This is the sheet from which a servo motor's stator is stacked, and the stack's edge is also the motor's outer wall. Inside it turns an eight-pole magnet rotor, 31.3 mm in diameter, which puts up to 0.92 T across the gap at 200 Hz. Twelve coils of 0.53 mm wire are wound in place by a needle that needs a slot mouth of at least 2 mm. The end ring in front of the stack and the bracket behind it are crosses, 60 mm over flats with arms 40 mm wide and R4 inner corners. From the axis, M3 tie screws pass at (15.5, −26.5) and every 90 degrees on, 3 mm dowels at (−15.5, −26.5) and (15.5, 26.5), and a spring pin, 3.05 mm as driven, at (26.5, −15.5) must touch every sheet to earth it. The year's need is 600,000 sheets.

At 600,000 a year a progressive die pays, and at 200 Hz a 0.5 mm sheet of M400-50A keeps eddy losses low. The strip comes with bonding varnish, so the stack bakes into one block.

The bore is 32 mm, 0.35 mm from the rotor. Tooth pitch there is 8.38 mm, so a 4.5 mm tooth carries at most 0.92 × 8.38/4.5 = 1.7 T. Half of that flux turns each way into the yoke, which is about 3.5 mm thick at the flats and sees 1.1 T.

Slot mouths are 2.2 mm for the needle. The screw and pin holes lie behind teeth, not behind slots, where they would cut the yoke.

One dowel hole is round. The other is 0.3 mm longer, in line with the first, so scatter in their distance can't bind. The earth pin's hole is 3.03 mm, so the pin bites the bare edge. A further round hole at (−26.5, 15.5) stays empty.

The part in FreeCAD (millimetres):

```python
"""Lamination."""

from math import cos, radians, sin, tan

import FreeCAD as App
import Part
from FreeCAD import Vector

FRAME = 60
LOBE = 40
RECESS_R = 4
EDGE_R = 1.5
TIE_AT = (15.5, -26.5)  # the first of four tie screws, in a pinwheel
TIE_HOLE_D = 3.4
DOWEL_D = 3
DOWEL_PLAY = 0.03
DOWEL_SLOT = 0.3  # the stack's second dowel hole is this much longer, in line with the first
SHEET_T = 0.5
TEETH = 12
STATOR_BORE = 32
TOOTH_W = 4.5
TOOTH_NECK = 17.4
TIP_ANGLE = 45
SLOT_BOTTOM = 26.2
SLOT_OPENING = 2.2
SLOT_R = 0.5
HALF = FRAME / 2
TOOTH_ANGLE = 360 / TEETH
Z_AXIS = Vector(0, 0, 1)


def polar(radius, angle):
    return radius * cos(radians(angle)), radius * sin(radians(angle))


def turned(point, angle):
    x, y = point
    c, s = polar(1, angle)
    return x * c - y * s, x * s + y * c


QUARTERS = range(0, 360, 90)
TIES = [turned(TIE_AT, angle) for angle in QUARTERS]
SPARE_HOLES = [(-x, y) for x, y in TIES]
DOWELS = SPARE_HOLES[::2]
ROUND_HOLES = [point for point in SPARE_HOLES if point != DOWELS[1]]
DOWEL_SLOT_ENDS = [Vector(*DOWELS[1], 0) + Vector(*DOWELS[1], 0).normalize() * (side * DOWEL_SLOT / 2) for side in (-1, 1)]


def rounded_outline(corners):
    """A face inside corners (x, y) or (x, y, radius)."""
    points = [Vector(corner[0], corner[1], 0) for corner in corners]
    arcs = []
    for i, corner in enumerate(corners):
        point, radius = points[i], sum(corner[2:])
        if not radius:
            arcs.append((point, None, point))
            continue
        back = (points[i - 1] - point).normalize()
        ahead = (points[(i + 1) % len(points)] - point).normalize()
        half_angle = back.getAngle(ahead) / 2
        setback = radius / tan(half_angle)
        middle = (back + ahead).normalize() * (radius / sin(half_angle) - radius)
        arcs.append((point + back * setback, point + middle, point + ahead * setback))

    edges = []
    for i, (start, middle, end) in enumerate(arcs):
        if middle is not None:
            edges.append(Part.Arc(start, middle, end).toShape())
        edges.append(Part.LineSegment(end, arcs[(i + 1) % len(arcs)][0]).toShape())
    return Part.Face(Part.Wire(edges))


def body_corners():
    lobe = LOBE / 2
    quarter = [(HALF, lobe, EDGE_R), (lobe, lobe, RECESS_R), (lobe, HALF, EDGE_R)]
    return [(*turned((x, y), angle), radius) for angle in QUARTERS for x, y, radius in quarter]


def discs(places, diameter):
    return [Part.makeCylinder(diameter / 2, SHEET_T, Vector(x, y, 0)) for x, y in places]


def slot_corners():
    """A slot from one tooth's tip round to the next, with its middle along +x."""
    lean = TOOTH_ANGLE / 2
    neck = turned((TOOTH_NECK, TOOTH_W / 2), -lean)
    tip = neck[0] + (neck[1] + SLOT_OPENING / 2) / tan(radians(lean + TIP_ANGLE))
    bottom = SLOT_BOTTOM
    half = [(tip, -SLOT_OPENING / 2), (*neck, SLOT_R), (bottom, neck[1] - (bottom - neck[0]) * tan(radians(lean)), SLOT_R)]
    return half + [(x, -y, *corner) for x, y, *corner in half[::-1]]


def slot_punch():
    mouth, side = STATOR_BORE / 2 - 1, SLOT_OPENING / 2
    return [(mouth, -side), *slot_corners(), (mouth, side)]


def dowel_slot():
    start, end = DOWEL_SLOT_ENDS
    along = (end - start).normalize() * ((DOWEL_D + DOWEL_PLAY) / 2)
    across = Vector(-along.y, along.x, 0)
    outline = Part.Wire([
        Part.LineSegment(start - across, end - across).toShape(),
        Part.Arc(end - across, end + along, end + across).toShape(),
        Part.LineSegment(end + across, start + across).toShape(),
        Part.Arc(start + across, start - along, start - across).toShape(),
    ])
    return Part.Face(outline).extrude(Z_AXIS * SHEET_T)


body = rounded_outline(body_corners()).extrude(Z_AXIS * SHEET_T)

# the bore's seam lies in a slot's mouth, so that each tooth tip is one face
bore = Part.makeCylinder(STATOR_BORE / 2, SHEET_T).rotated(Vector(), Z_AXIS, TOOTH_ANGLE / 2)
slot = rounded_outline(slot_punch()).extrude(Z_AXIS * SHEET_T)
slots = [slot.rotated(Vector(), Z_AXIS, (i + 0.5) * TOOTH_ANGLE) for i in range(TEETH)]
holes = discs(TIES, TIE_HOLE_D) + discs(ROUND_HOLES, DOWEL_D + DOWEL_PLAY) + [dowel_slot()]

result = body.cut([bore] + slots + holes)
Part.show(result)
```
